With this handwheel the owner of a robotic mower sets the cutting height, ten turns from end to end. It stands on the chassis under a lid. Heights are above the chassis face around it.

- It turns an acetal shaft, 10 mm across, with a flat 3.5 mm from the axis between 4 and 21 mm height. The shaft's top has a hole for a 3.5 mm thread-forming screw.
- A fixed boss round the shaft, 19 mm across, is 3.6 mm high.
- The lid slopes; its underside is at least 53 mm up here. It rides on the mower's shell, which gives 8 mm each way in a bump; pushed back, it is about 52 mm up.
- Four notches in the chassis face, on a 15 mm radius and 0.8 mm deep, should give a click at each quarter turn. A 5 mm steel ball and a spring of 4.8 mm outside diameter, 18 mm long when free, are at hand for that.
- Up to 1 N·m, with wet or gloved fingers.
- Rain gets under the lid.
- 10,000 a year.

Wet fingers and 1 N·m set the size. At about 44 mm across, the fingers need some 45 N at the rim, and twelve shallow flutes keep them from slipping. The knob reaches from 1 to 51 mm, so there is plenty to hold and at least 2 mm left under the lid, or about 1 mm while a bump pushes the shell back.

It is injection moulded in black ASA, which stands weather. A solid lump this size would sink and cool slowly, so it is a cap with a wall of 3 mm between the flutes and a 2.5 mm top, open below, with a 15 mm hub inside.

The hub's bore has a flat, 17 mm long, that drives the shaft. For the mould it leans by 0.6°, so its play grows from 0.02 mm at the top to 0.2 mm at the mouth, and the top bears first. At 1 N·m the flat would carry about 7 MPa on average over its whole length; if only the upper 6 mm bear, it is about 20 MPa, and twice that at the edge. That is close to ASA's yield of some 45 MPa, so the edge may bed in a little until more of the flat bears. A screw from above, in a deep recess, holds the knob down.

Beside the hub a pillar has a 5.45 mm bore on the 15 mm radius. Ball and spring go in from below, and the chassis face keeps them there. All of this draws straight up and down, so the mould needs no slides.

The model, in CadQuery:

```python
"""Knob. The chassis face, from which the text gives heights, lies at z = 209 (TOWER_Z); the shaft's axis is x = y = 0."""

import math
import cadquery as cq

DRAFT = 1
FINE_DRAFT = 0.6
CORNER_R, ROOT_R = 1.5, 0.8  # in moulded inside corners: between walls; at the roots of ribs and bosses
JOURNAL_D = 10
JOURNAL_FLAT = 3.5
LEAD_TOP = 230
TOWER_Z = 209
KNOB_D, KNOB_Z, KNOB_TOP, FLUTES = 44, 213, 260, 12
DETENT_BALL = 5
DETENT_R = 15
DETENT_SEAT = 226


def slope(degrees):
    return math.tan(math.radians(degrees))


def oblong(w, l, radius):
    return cq.Sketch().rect(w, l).vertices().fillet(radius)


def boss(d, z0, z1, draft=FINE_DRAFT):
    """A drafted boss or cored hole, d across at z0."""
    height = abs(z1 - z0)
    way = cq.Vector(0, 0, 1 if z1 > z0 else -1)
    return cq.Workplane(obj=cq.Solid.makeCone(d / 2, d / 2 - height * slope(draft), height, cq.Vector(0, 0, z0), way))


foot, under = TOWER_Z + 1, KNOB_TOP - 2.5

# the pad round the detent, full size at the ceiling
inset = (under - foot) * slope(FINE_DRAFT)
pad = (
    cq.Workplane("XY", origin=(DETENT_R + 5, 0, foot))
    .placeSketch(
        oblong(19.6 - 2 * inset, 9.6 - 2 * inset, 4.5 - inset),
        oblong(19.6, 9.6, 4.5).moved(cq.Location(cq.Vector(0, 0, under - foot))),
    )
    .loft()
)

# the hollow, with rounded roots where the post and the pad meet ceiling and wall
ceiling_roots = cq.selectors.BoxSelector((-0.5, -6, under - 5), (21, 6, under + 1))
wall_roots = cq.selectors.BoxSelector((17, -6, LEAD_TOP), (21, 6, under - 5))
room = (
    boss(KNOB_D - 4.5, foot, under, DRAFT)
    .faces(">Z").edges().fillet(CORNER_R)
    .cut(boss(15, under, KNOB_Z))
    .cut(pad)
    .edges(ceiling_roots + wall_roots).fillet(ROOT_R)
)

flute = boss(10.6, KNOB_TOP, foot + 14, 2).val()
flutes = (
    cq.Workplane("XY")
    .polarArray(KNOB_D / 2 + 4.2, 15, 360, FLUTES)
    .eachpoint(lambda loc: flute.moved(loc))
)

# the keyed bore for the shaft
bore_r, flat = JOURNAL_D / 2 + 0.2, JOURNAL_FLAT + 0.2
half = math.sqrt(bore_r**2 - flat**2)
keyed = (
    cq.Workplane("XY", origin=(0, 0, KNOB_Z))
    .moveTo(flat, half)
    .threePointArc((-bore_r, 0), (flat, -half))
    .close()
    .extrude(LEAD_TOP - KNOB_Z, taper=FINE_DRAFT)
)

screw_head = boss(9.4, KNOB_TOP, LEAD_TOP + 2.5).faces("<Z").edges().fillet(ROOT_R)
screw_hole = cq.Workplane("XY", origin=(0, 0, LEAD_TOP)).circle(3.9 / 2).extrude(KNOB_TOP - LEAD_TOP)

knob = (
    boss(KNOB_D + 1.5, foot, KNOB_TOP, DRAFT)
    .faces(">Z").edges().chamfer(1)
    .cut(flutes)
    .cut(room)
    .cut(boss(DETENT_BALL + 0.45, foot, DETENT_SEAT).translate((DETENT_R, 0, 0)))
    .cut(boss(3.8, DETENT_SEAT, under).translate((DETENT_R, 0, 0)))
    .cut(keyed)
    .cut(screw_head)
    .cut(screw_hole)
)

result = knob
```
